- Covers three air openings in the cast deck of a balancing machine. Air for the motor must rise through it; fingers from below must not reach the belt.
- Datum: middle of the group of openings, on the deck's upper face.
- Openings: x −260 to −120, −90 to 70 and 120 to 260, all y ±135.
- Four M6 threads in the deck at x ±230, y ±149.
- Raised faces bound the room at x −282 and y ±165, and a column stands from x 285.
- It bears no load but its own weight and the machine's vibration.
- Dusty workshop, 5 to 40 °C.
- One per machine, 60 machines a year.

One flat sheet over all three openings needs only four screws and no bends. I cut it by laser from 1 mm galvanised steel, which needs no paint and no tool at 60 a year. At 540 x 316 it laps the deck by 10 at the ends and 23 along the sides, where the screws sit.

The slots are 6 wide, too narrow for a finger to pass. There are 16 over each opening, 110 long at a pitch of 14, which leaves bars of 8 between them. Together they give 48 x 652 mm² = 313 cm² for the air. One slot length serves all three openings, though the middle one is longer.

The holes are 7 for M6, so threads drilled in a large casting need not match the sheet exactly.

The model, in build123d:

```python
"""Vent guard."""

from build123d import *

CUT = Mode.SUBTRACT


def grid(us, vs):
    return [(u, v) for u in us for v in vs]


def corners(width, height, at=(0, 0)):
    return grid((at[0] - width / 2, at[0] + width / 2), (at[1] - height / 2, at[1] + height / 2))


DECK_WINDOWS = [(-635, -495), (-465, -305), (-255, -115)]
GUARD_X, GUARD_L, GUARD_W, GUARD_T, GUARD_SCREWS = -375, 540, 316, 1, corners(460, 298)  # over the windows


def pierce(points, d):
    """Round holes in a sketch."""
    with Locations(*points):
        Circle(d / 2, mode=CUT)


with BuildPart() as guard:
    with BuildSketch():
        RectangleRounded(GUARD_L, GUARD_W, 5)
        pierce(GUARD_SCREWS, 7)
        with Locations(*[((x0 + x1) / 2 - GUARD_X, 0) for x0, x1 in DECK_WINDOWS]):
            with GridLocations(0, 14, 1, 16):
                SlotOverall(110, 6, mode=CUT)
    extrude(amount=GUARD_T)

result = guard.part
```
